- Sits on a small motor's shaft and drives a toy quadcopter's rotor at 6 to 1. 400,000 a year, at the lowest cost.
- Datum: motor axis, z up from the body's seam. Sizes in mm.
- Motor shaft: plain, 1.0 across, pointing down to z −10.7. The motor's front boss ends at z −6.0.
- Wheel: acetal, 54 teeth, module 0.4, 20°, profile shift −0.4, thinned for backlash; axis 12.6 away, teeth z −10.1 to −7.7. It can rise by 0.3.
- Load: up to 1.26 mN m, at up to 33,600 rpm, one way only, running dry.
- The motor is fitted with this part already on it, down through a 5.2 hole.

The ratio fixes 9 teeth, few enough to be undercut at the root. A profile shift of +0.4 thickens them there and suits the wheel's −0.4. The tip circle is then 4.7 across and passes the 5.2 hole.

The force on a tooth is 1.26 / 1.8 = 0.7 N, so plastic is enough, and a moulding is far cheaper than cut brass. PA6 against an acetal wheel is a better dry pair than either plastic on itself.

The face is 3.4 long. It overlaps the wheel's teeth at both ends, so the mesh stays full when the wheel rises.

The grip on a plain 1.0 shaft is the delicate point. A round bore tight enough to hold would vary too much from the mould and could split the hub. So the bore is 0.98 with three flat lands at 0.91, which crush as the shaft goes in and take up the spread. A chamfer on the motor's side starts it straight.

The part in CadQuery (millimetres):

```python
"""Pinion."""

import math
import cadquery as cq

MODULE = 0.4
PINION_TEETH = 9
SHIFT = 0.4
PRESSURE = 20
PINION_Z, PINION_FACE, PINION_BORE, PINION_LANDS = -10.5, 3.4, 0.98, 0.91  # three lands in the bore crush on the motor's shaft


def lead_in(d, z, way, size=0.3):
    """The chamfer at the mouth z of a hole that runs up (1) or down (-1)."""
    radius, high = d / 2 + size, size + 0.05
    return cq.Workplane(obj=cq.Solid.makeCone(radius, radius - high, high, cq.Vector(0, 0, z), cq.Vector(0, 0, way)))


def gear_outline(plane, teeth, shift):
    """Involute teeth, the first on +X."""
    r, angle = MODULE * teeth / 2, math.radians(PRESSURE)
    base, tip, root = r * math.cos(angle), r + MODULE * (1 + shift), r - MODULE * (1.25 - shift)

    def involute(a):
        return math.tan(a) - a

    def half(rho):
        return (math.pi / 2 + 2 * shift * math.tan(angle)) / teeth + involute(angle) - involute(math.acos(min(base / rho, 1)))

    def polar(rho, a):
        return (rho * math.cos(a), rho * math.sin(a))

    radii = [root, *(base + (tip - base) * k / 4 for k in range(base - root < 0.1, 5))]
    outline, pitch = plane, 2 * math.pi / teeth
    for k in range(teeth):
        up, down = [[polar(rho, k * pitch + side * half(rho)) for rho in radii] for side in (-1, 1)]
        outline = (
            outline.spline(up)
            .lineTo(*down[-1])
            .spline(down[::-1])
            .lineTo(*polar(root, (k + 1) * pitch - half(root)))
        )
    return outline.wire()


def make_pinion():
    plane = cq.Workplane("XY", origin=(0, 0, PINION_Z))
    lands = plane.polygon(3, 2 * PINION_LANDS).extrude(PINION_FACE)
    bore = plane.circle(PINION_BORE / 2).extrude(PINION_FACE).intersect(lands)
    return (
        gear_outline(cq.Workplane("XY", origin=(0, 0, PINION_Z)), PINION_TEETH, SHIFT)
        .extrude(PINION_FACE)
        .cut(bore)
        .cut(lead_in(PINION_LANDS - 0.05, PINION_Z + PINION_FACE, -1, 0.25))
    )


result = make_pinion()
```
